The white body shell of an indoor robot hangs from this part, which is also the visible step between the shell and a narrower cover above.

Datum: x from the middle, y from the wheel axis (front negative); mm.

- Below: the shell wall, 2 mm aluminium, 450 square outside with 65 corners, welded on.
- Support: a steel frame plate reaching x = ±162, with M4 threads at (±154, ±40) and (±154, ±125).
- Equipment on the frame plate rises through, within |x| = 143 and y = -150 to 175. The shell is lowered over it.
- A sensor recess above has its back at y = -158; this part is its floor. The sensor takes M3 screws at (±26, -217) and (±26, -167).
- People brush against the edge. No payload; 200 a year.

This is a frame of sheet with a large window, so one laser-cut blank does it. I take 2 mm 5052, the same as the wall, because equal thicknesses of one alloy weld well. The wall below stiffens the overhanging rim.

The outline repeats the wall's 450 mm square and 65 mm corners. After the wall is welded on and the seam dressed flush, the router rounds the top edge to 1.5 mm, as hands and legs touch it. The round leaves only 0.5 mm of edge above the seam, which the weld would melt if the blank were rounded first.

The window is 292 x 334 mm, and lies 13 mm behind the middle. It clears the equipment by 3 mm at the sides, 4 mm in front and 5 mm behind. In front it stops at y = -154, behind the recess's back wall, so the recess keeps a closed floor. At the sides 16 mm of ledge lies on the frame plate, with the 4.5 mm screw holes in the middle of it.

The sensor's four holes are 2.5 mm, the tapping size for M3, and are left to be tapped when a sensor is fitted.

CAD program (CadQuery, mm):

```python
"""Shell ledge."""

import cadquery as cq

SKIN_T = 2  # welded 5052 sheet
EDGE_R = 1.5  # the dressed top edge of each cover
BODY, BODY_R = 450, 65
LEDGE_HOLE_D = 2.5
LEDGE_HOLES = [(x, y) for x in (-26, 26) for y in (-217, -167)]
LEDGE_WINDOW, LEDGE_WINDOW_Y = (292, 334), 13
CLEAR = {3: 3.4, 4: 4.5, 5: 5.5, 6: 6.6, 8: 9}  # ISO 273 medium


def four(x, y, cx=0, cy=0):
    return [(cx + i * x, cy + j * y) for j in (-1, 1) for i in (-1, 1)]


LEDGE_SCREWS = four(154, 40) + four(154, 125)

window = (
    cq.Workplane("XY")
    .center(0, LEDGE_WINDOW_Y)
    .rect(*LEDGE_WINDOW)
    .extrude(SKIN_T)
    .edges("|Z")
    .fillet(10)
)

piece = (
    cq.Workplane("XY")
    .rect(BODY, BODY)
    .extrude(SKIN_T)
    .edges("|Z")
    .fillet(BODY_R)
    .faces(">Z")
    .edges()
    .fillet(EDGE_R)
    .cut(window)
)

result = (
    piece.faces(">Z")
    .workplane(origin=(0, 0, SKIN_T))
    .pushPoints(LEDGE_HOLES)
    .hole(LEDGE_HOLE_D)
    .faces(">Z")
    .workplane(origin=(0, 0, SKIN_T))
    .pushPoints(LEDGE_SCREWS)
    .hole(CLEAR[4])
)
```
